A removable plate closes the cable window in the top or bottom of an indoor distribution board, and the electrician makes the conduit entries in it to suit each site. The window is 460 x 66 mm; from its centre, 4.2 mm tapping screws sit at x 0 and ±220, y ±45, and at x ±245, y 0, in a flat wall 522 mm wide that ends 72 mm from the centre on one side and 77 mm on the other. No finger may get past it (IP20), it must be earthed through its screws, and 4,000 are needed a year.

Since every site has different conduits, the plate is left blank apart from its screw holes. It unscrews, so the entries can be cut away from the breakers and no swarf falls among them.

It is a flat piece of 1.5 mm DC01 steel, laser cut and powder coated. The seats of the screws are masked, so that they earth it.

At 510 x 110 mm it laps the window by 25 mm at the ends and 22 mm along the sides, which leaves a finger no gap. It also keeps 10 mm from each outer hole's centre to the edge. Eight 5 mm holes give the 4.2 mm screws 0.4 mm of play all round, enough to start every screw by hand. The pattern is symmetrical, so the plate fits either way round. The corners are rounded to 3 mm.

The model, in CadQuery:

```python
"""Gland plate. Left blank: the electrician cuts the conduit entries."""

import cadquery as cq

SIDES = (-1, 1)
SHEET = 1.5
GLAND_L = 510
GLAND_W = 110
GLAND_PITCH = 220
GLAND_ROW = 45
GLAND_END_X = 245
GLAND_HOLE = 5
GLAND_SCREWS = [(k * GLAND_PITCH, s * GLAND_ROW) for s in SIDES for k in (-1, 0, 1)] + [(s * GLAND_END_X, 0) for s in SIDES]

plate = (
    cq.Workplane("XY")
    .rect(GLAND_L, GLAND_W)
    .extrude(SHEET)
    .edges("|Z")
    .fillet(3)
    .faces(">Z")
    .workplane(origin=(0, 0, SHEET))
    .pushPoints(GLAND_SCREWS)
    .hole(GLAND_HOLE)
)

result = plate
```
